This part covers the last gear stage of a robot's wrist and carries its motor and gearbox. 120 a year, in cement dust.

Datum: the wrist axis and the top of the steel plate it stands on.
- Wheel on the axis: 132 mm over the teeth, up to 32 mm high.
- Pinion 96 mm away along y: 68 mm over the teeth, from 11 to 33 mm high, its 36 mm hub above. The distance must hold under 3.7 kN of tooth force.
- Gearbox over the pinion: face at 54 mm, 60 mm pilot, four M6 threads on a 70 mm circle.
- Rotary union over the wheel: 78 mm flange, three M5 screws on a 66 mm circle, 32 mm rotor. Its 31 mm stub, with a dog that reaches 19 mm from the axis, goes down into the wheel's 32 mm bore and turns with it. That bore is open to the dust below.
- Plate: two 10 mm dowels, 18 mm high, at x = ±58, y = 85; M6 threads at x = ±61, y = -61 and 133.
- A belt clamp stands at x = -75.

The gear centres depend on one bore and two dowel holes, so this is a precision box. At 120 a year I mill it from a block of 6061; a casting would need a pattern and the same machining.

The outside is 146 × 218 × 54 mm, which passes the belt clamp by 2 mm. From below, two overlapping pockets are bored: 136 mm for the wheel, with 2 mm all round, and 84 mm for the pinion. The second is wider than the teeth need because the gearbox's screw heads sit in it, under a 10 mm roof. The wall beside the wheel is 5 mm.

The gearbox's pilot fits a 60.04 mm bore, which the pinion's hub passes. Dowel holes 20 mm deep take the tooth force, so the four long M6 screws only clamp. The union gets a 40 mm opening and three M5 threads in the roof. The box keeps out dust from above and from the sides, but some can still rise through the wheel's bore, pass the 0.5 mm gap round the union's stub and reach the teeth. The dog's keyway runs right through the wheel and leaves another 0.5 mm open past the dog's tip. Before the union goes in, its stub must get a bead of polyurethane sealant all round, just above the dog, spread over the dog's top and just past its tip, to close both gaps at the wheel's top. Silicone won't do: its vapour can foul the contacts of the slip ring in the union.

The part in CadQuery (millimetres):

```python
"""Wrist housing."""

import math
import cadquery as cq


def polar(radius, angle):
    return radius * math.cos(math.radians(angle)), radius * math.sin(math.radians(angle))


def ring_of(pcd, count, start=0):
    return [polar(pcd / 2, start + k * 360 / count) for k in range(count)]


def grid_of(dx, dy, x=0, y=0):
    return [(x + i * dx / 2, y + j * dy / 2) for i in (-1, 1) for j in (-1, 1)]


CLEAR = {4: 4.5, 5: 5.5, 6: 6.6, 8: 9, 10: 11, 12: 13.5, 16: 18}  # ISO 273 clearance holes, but 0.5 over for M16
SLIP = 0.04
TIGHT = 0.02
LEAD_IN = 0.5
DOWEL_D = 10
WRIST_MODULE, WRIST_GEAR_TEETH, WRIST_PINION_TEETH = 2, 64, 32
WRIST_OFFSET = WRIST_MODULE * (WRIST_GEAR_TEETH + WRIST_PINION_TEETH) / 2
HOUSING_W, HOUSING_L, HOUSING_H, HOUSING_R, HOUSING_ROOF = 146, 218, 54, 14, 10
HOUSING_Y = (HOUSING_L - HOUSING_W) / 2
HOUSING_ROOM, HOUSING_NOSE_ROOM, HOUSING_SCREWS = 136, 84, grid_of(HOUSING_W - 24, HOUSING_L - 24, 0, HOUSING_Y)
HOUSING_DOWELS, HOUSING_DOWEL_DEPTH = [(-58, 85), (58, 85)], 20  # they fix the centre distance of the wrist gears
PLANET_PILOT = 60
PLANET_SCREWS = ring_of(70, 4, 45)
UNION_SCREWS = ring_of(66, 3, 30)
UNION_HOLE_D = 40

PLANET_HOLES = [(x, WRIST_OFFSET + y) for x, y in PLANET_SCREWS]

# block, with the gear rooms and dowel holes from below
housing = (
    cq.Workplane("XY")
    .moveTo(0, HOUSING_Y)
    .rect(HOUSING_W, HOUSING_L)
    .extrude(HOUSING_H)
    .edges("|Z")
    .fillet(HOUSING_R)
    .pushPoints([(0, 0)])
    .circle(HOUSING_ROOM / 2)
    .cutBlind(HOUSING_H - HOUSING_ROOF)
    .pushPoints([(0, WRIST_OFFSET)])
    .circle(HOUSING_NOSE_ROOM / 2)
    .cutBlind(HOUSING_H - HOUSING_ROOF)
    .pushPoints(HOUSING_DOWELS)
    .circle((DOWEL_D + TIGHT) / 2)
    .cutBlind(HOUSING_DOWEL_DEPTH)
    .pushPoints(HOUSING_DOWELS)
    .circle((DOWEL_D - 0.2) / 2)
    .cutBlind(HOUSING_DOWEL_DEPTH + 2)
)

# through holes from the top
housing = (
    housing.faces(">Z")
    .workplane(origin=(0, 0, HOUSING_H))
    .pushPoints([(0, 0)])
    .hole(UNION_HOLE_D)
    .pushPoints([(0, WRIST_OFFSET)])
    .cskHole(PLANET_PILOT + SLIP, PLANET_PILOT + SLIP + 2 * LEAD_IN, 90)
    .pushPoints(HOUSING_SCREWS + PLANET_HOLES)
    .hole(CLEAR[6])
    .pushPoints(UNION_SCREWS)
    .hole(5)
)

result = housing
```
